We need one busbar that does two jobs in the transformer, each at 3007 A.

Datum: the first coil's centre; the others are at 484 and 968 mm along the bar.
- As phase bar: a lead 120 mm wide is brazed across it at 968 mm. At the other end a flexible link, 120 mm wide, is bolted on with four M12 bolts on a 44.45 mm square, centred at 22.2 mm. Bolt holes follow NEMA, 14.3 mm. A current transformer with a window of 121 × 10.6 mm slides over that end and sits at 99 mm.
- As neutral bar: three leads 120 mm wide are brazed across it, at 0, 484 and 968 mm.

In a fault the phase bars push sideways with 14 kN per metre; cleats hold them at 174 and 794 mm. 51 kA for 2 s, hot ester. 300 a year.

The transformer window and the leads fix the section at 120 × 10 mm: 2.5 A/mm² in the full bar and 3.3 A/mm² between the bolt holes. Copper ETP is sawn from stock bar and drilled; a plain rectangle needs nothing more.

The bar runs 60 mm past the first and last coil centres, 1088 mm in all, so every brazed lap gets the full 120 × 120 mm.

Sideways force meets the bar on its strong axis. Between cleats 620 mm apart, 14 N/mm gives 14 × 620²/8 = 0.67 kN·m and 28 MPa.

The four holes sit at 0 and 44.45 mm along the bar. As a neutral bar they fall inside a brazed lap and take under 5% of its area, so one part serves both places.

CAD program (CadQuery, mm):

```python
"""Long bar. Also joins the three star leads, where its holes lie in a brazed lap.

y runs along the bar from the second coil's centre; the first coil's centre, the brief's datum, is at y = -484."""

import cadquery as cq

NEMA_PITCH, NEMA_HOLE = 44.45, 14.3
LEG_PITCH = 484
BAR_W = 120
BAR_T = 10
BOTH = (-1, 1)

NEMA_FOUR = [(i * NEMA_PITCH / 2, j * NEMA_PITCH / 2) for i in BOTH for j in BOTH]
BAR_HOLES = [(x, y + NEMA_PITCH / 2) for x, y in NEMA_FOUR]  # for a link, from the first coil's centre, 60 mm in from the bar's end
bar = cq.Workplane("XY").box(BAR_W, 2 * LEG_PITCH + BAR_W, BAR_T, centered=(True, True, False))
x = 0
y = -LEG_PITCH

result = (
    bar.faces(">Z")
    .workplane(origin=(x, y, 0))
    .pushPoints(BAR_HOLES)
    .hole(NEMA_HOLE)  # NEMA four-hole pad
)
```
